The plunger passes a lathe drawbar's pull to the equaliser inside a power chuck. Heights are along the spindle from the chuck's front face, in the drawn-back position.

- Drawbar: joined by an M20 × 130 cap screw, head 30 mm across and 20 mm high, head seat at −72.
- Guide: 52 mm bore from −88.5 to −112 with an O-ring; travel 20 mm forward and 1.5 mm back. At the back it must stop on the guide's front face.
- Rear bushing: 45 mm bore, back at −83. Front bushing: 42 mm bore, from −61.5 to −50. A nut, M42 × 1.5, holds the stack from −50 to −42.
- The nut's lock plate has a key 9.8 mm wide and 3 mm deep, at −42.
- Grease arrives inside from the front and must reach the bushings.
- 35.3 kN, pull and push; 120 a year.

The bushings and the nut slip on from the front, so the plunger steps down in that direction: 60 mm collar, 45 mm journal, 42 mm spigot, then the thread. It is turned from 42CrMo4. The stem is induction hardened, since it slides through a seal, and ground together with the journals.

The collar does two jobs. Its front carries the rear bushing, and its back, at −87, meets the guide after 1.5 mm.

The stem runs back to −167, so it stays in its guide over the whole stroke. A 31 mm bore takes the draw screw's head, and 21 mm passes its shank.

The thinnest ring is the thread's runout groove, 39.8 mm outside and 31 mm inside. Its 489 mm² carry 35.3 kN at 72 MPa.

A 10 mm slot across the front takes the lock plate's key. A 3 mm cross hole at −66 lets grease out between the bushings.

CAD program (CadQuery, mm):

```python
"""Plunger."""

import cadquery as cq

BREAK = 0.5  # lead-in chamfer
SLIP = 0.03  # off the shaft, on the diameter: pins and journals
RUN = 0.05  # off the shaft, on the diameter: sliding fits
CLEAR = {4: 4.5, 5: 5.5, 6: 6.6, 8: 9, 12: 13.5, 16: 17.5, 20: 21}  # clearance holes
STOP_Z = -87
STEM_R, STEM_END = 26, -167
PLUNGER_COLLAR_R, PLUNGER_COLLAR_Z, JOURNAL_R, JOURNAL_Z = 30, -83, 22.5, -61.5
PLUNGER_THREAD, PLUNGER_PITCH, PLUNGER_Z = 42, 1.5, -42
DRAW_BORE_R = 15.5
DRAW_Z = -72
GREASE_D = 3
GREASE_Z = -66
BUSHING_Z = -50
KEY_W = 10
KEY_H = 3
PLUNGER_RUNOUT = BUSHING_Z - 2


def relief(d, pitch):
    """Radius and width of the groove in which an outside thread runs out."""
    return round(d / 2 - 0.75 * pitch, 1), round(1.6 * pitch, 1) if pitch < 1 else max(2, round(1.6 * pitch * 2) / 2)


stem, journal, spigot, thread = STEM_R - RUN / 2, JOURNAL_R - SLIP / 2, PLUNGER_THREAD / 2 - SLIP / 2, PLUNGER_THREAD / 2
neck, width = relief(PLUNGER_THREAD, PLUNGER_PITCH)
runout = PLUNGER_RUNOUT
bore = CLEAR[20] / 2

plunger = (
    cq.Workplane("XZ")
    .polyline([
        (bore, STEM_END + BREAK), (bore + BREAK, STEM_END),
        (stem - 1.5, STEM_END), (stem, STEM_END + 1.5),
        (stem, STOP_Z), (PLUNGER_COLLAR_R, STOP_Z), (PLUNGER_COLLAR_R, PLUNGER_COLLAR_Z),
        (journal, PLUNGER_COLLAR_Z), (journal, JOURNAL_Z), (spigot, JOURNAL_Z),
        (spigot, runout), (neck, runout), (neck, runout + width), (thread, runout + width),
        (thread, PLUNGER_Z - 1), (thread - 1, PLUNGER_Z),
        (DRAW_BORE_R + BREAK, PLUNGER_Z), (DRAW_BORE_R, PLUNGER_Z - BREAK),
        (DRAW_BORE_R, DRAW_Z),
        (bore + BREAK, DRAW_Z), (bore, DRAW_Z - BREAK),
    ])
    .close()
    .revolve(360, (0, 0, 0), (0, 1, 0))
)

key_slot = (
    cq.Workplane("XY", origin=(0, 0, PLUNGER_Z))
    .rect(2 * PLUNGER_THREAD, KEY_W)
    .extrude(-(KEY_H + 0.5))
)
grease_hole = (
    cq.Workplane("YZ", origin=(JOURNAL_R, 0, GREASE_Z))
    .circle(GREASE_D / 2)
    .extrude(-JOURNAL_R / 2)
)

result = plunger.cut(key_slot).cut(grease_hole)
```
